The carriage of a manual tile cutter runs on two rails and carries the pivot of a hand lever. Design its body.

Datum: midway between the rail axes, directly above the pivot. x points toward the fence.

- Rails: 19 mm in diameter, axes at y = ±31 mm, polished and chromed.
- Lever: 12 mm thick, turning on an M8 bolt across the rails, 17.5 mm below the datum. Its plate passes up between the rails behind the pivot and reaches 5 mm ahead of it when raised.
- The lever's stop pad, 13 to 26 mm ahead of the pivot, must land on a flat 1.5 mm below the datum.
- The lever's handle boss passes 7 mm above the datum, behind the pivot.
- Snapping tile lifts the pivot with 860 N. Pressing 200 N on the handle with no tile puts about 3.2 kN up on the stop flat and 3.4 kN down on the pivot.
- Reach toward the fence: at most 36 mm, or cutting length is lost.
- Sideways play must be small, in grit.
- 20,000 a year.

Yaw of the carriage moves the score, so the bearings should be far apart, within the 36 mm limit. I put four collars at the corners of a body 66 mm long. Each is 11 mm wide and bored to 19.2 mm, 0.2 mm over the rail, with both collars on a rail bored in line. Short collars also leave the rail open between them, where grit can drop away.

A 5 mm deck joins the collars, and two lugs under it take the pivot bolt in 8.1 mm holes. The fork is milled to 12.2 mm for the 12 mm lever. The stop pad bears on the deck's underside between the lugs. These hang free and don't clamp the deck, so it carries all the bending between pad and bolt. With the pad touching at its middle, the bolt pulls each lug down with 1.7 kN, 9 mm out, and each rail pushes up with 0.1 kN, 31 mm out: 15.3 − 3.1 = 12.2 N·m. On the 26 × 5 mm of deck ahead of the lever's slot that gives about 113 MPa, against a yield of 160 for die-cast A380.

A slot open to the rear, ending 7 mm ahead of the pivot, lets the lever's plate through. The lugs taper toward the ends, where they carry little. Their outer faces are spot-milled to seat the bolt's head and nut.

The part in CadQuery (millimetres):

```python
"""Slider. Four collars on a deck; the origin lies between the rails, over the pivot."""

import cadquery as cq

DRAFT = 1.5
SIDES = (-1, 1)
RAIL_Y = 31
BOSS_R = 14
PIVOT_DROP = 17.5
SLIDER_L, COLLAR_W, COLLAR_BORE = 66, 11, 19.2
DECK_Y, DECK_TOP, DECK_UNDER, WINDOW_END = 19, 3.5, -1.5, 7
LUG_Y = 12
LUG_GAP = 12.2
LUG_FLAT = (14, 10, -7)


def slider_window():
    half = LUG_GAP / 2 + 0.5
    window = (
        cq.Sketch()
        .push([((WINDOW_END - 40) / 2, 0)])
        .rect(WINDOW_END + 40, 2 * half)
        .reset()
        .vertices(">X")
        .fillet(1)
    )
    return (
        cq.Workplane("XY", origin=(0, 0, DECK_TOP))
        .placeSketch(window)
        .extrude(DECK_UNDER - DECK_TOP, taper=3)
    )


machined = True

end, collar_x = SLIDER_L / 2, (SLIDER_L - COLLAR_W) / 2

# collar: a web with its parting at z = 0, and a boss on the rail
upper = cq.Workplane("XY").center(0, RAIL_Y / 2).rect(2 * 2, RAIL_Y).extrude(BOSS_R, taper=DRAFT)
lower = cq.Workplane("XY").center(0, RAIL_Y / 2).rect(2 * 3.5, RAIL_Y).extrude(-BOSS_R, taper=DRAFT)
web = (
    cq.Workplane("YZ")
    .polyline([(9, -7), (9, DECK_TOP - 0.5), (RAIL_Y - 7, 11.5), (RAIL_Y - 7, -11)])
    .close()
    .extrude(COLLAR_W, both=True)
)
w = COLLAR_W / 2
boss = (
    cq.Workplane("XY", origin=(0, RAIL_Y, 0))
    .polyline([(-w - 0.6, 0), (0.3 - w, BOSS_R), (w - 0.3, BOSS_R), (w + 0.6, 0)])
    .close()
    .revolve(360, (0, 0, 0), (1, 0, 0))
    .edges("%CIRCLE")
    .fillet(1.2)
)
collar = upper.union(lower).intersect(web).union(boss)

# lugs and deck
lug_side = (
    cq.Workplane("XZ")
    .polyline([(end + 1, 0), (end + 1, -7), (0, -PIVOT_DROP - 10.5), (-end - 1, -7), (-end - 1, 0)])
    .close()
    .extrude(DECK_Y, both=True)
    .edges("<Z")
    .fillet(9)
)
slider = (
    cq.Workplane("XY")
    .rect(SLIDER_L, 2 * (LUG_Y + 1))
    .extrude(-30, taper=DRAFT)
    .intersect(lug_side)
)
for depth in (DECK_TOP, DECK_UNDER):
    slider = slider.union(
        cq.Workplane("XY").rect(SLIDER_L, 2 * DECK_Y).extrude(depth, taper=DRAFT)
    )
for turn in (0, 180):
    for s in SIDES:
        slider = slider.union(
            collar.translate((s * collar_x, 0, 0)).rotate((0, 0, 0), (0, 0, 1), turn)
        )

core = LUG_GAP / 2 - 0.3  # the fork is cored with stock and draft
slider = slider.cut(
    cq.Workplane("XY", origin=(0, 0, -27))
    .rect(100, 2 * core)
    .extrude(27 + DECK_UNDER, taper=1.2)
)
slider = slider.cut(slider_window())

if machined:
    slider = slider.cut(
        cq.Workplane("XY", origin=(0, 0, DECK_UNDER)).rect(2 * SLIDER_L, LUG_GAP).extrude(-40)
    )
    length, cutter, top = LUG_FLAT
    slider = slider.cut(
        cq.Workplane("XY", origin=(0, 0, top))
        .pushPoints([(0, s * (LUG_Y + cutter / 2)) for s in SIDES])
        .slot2D(length + cutter, cutter)
        .extrude(-30)
    )
    slider = slider.cut(
        cq.Workplane("YZ")
        .pushPoints([(s * RAIL_Y, 0) for s in SIDES])
        .circle(COLLAR_BORE / 2)
        .extrude(SLIDER_L, both=True)
    )
    slider = slider.cut(
        cq.Workplane("XZ")
        .center(0, -PIVOT_DROP)
        .circle(8.1 / 2)
        .extrude(DECK_Y, both=True)
    )

result = slider
```
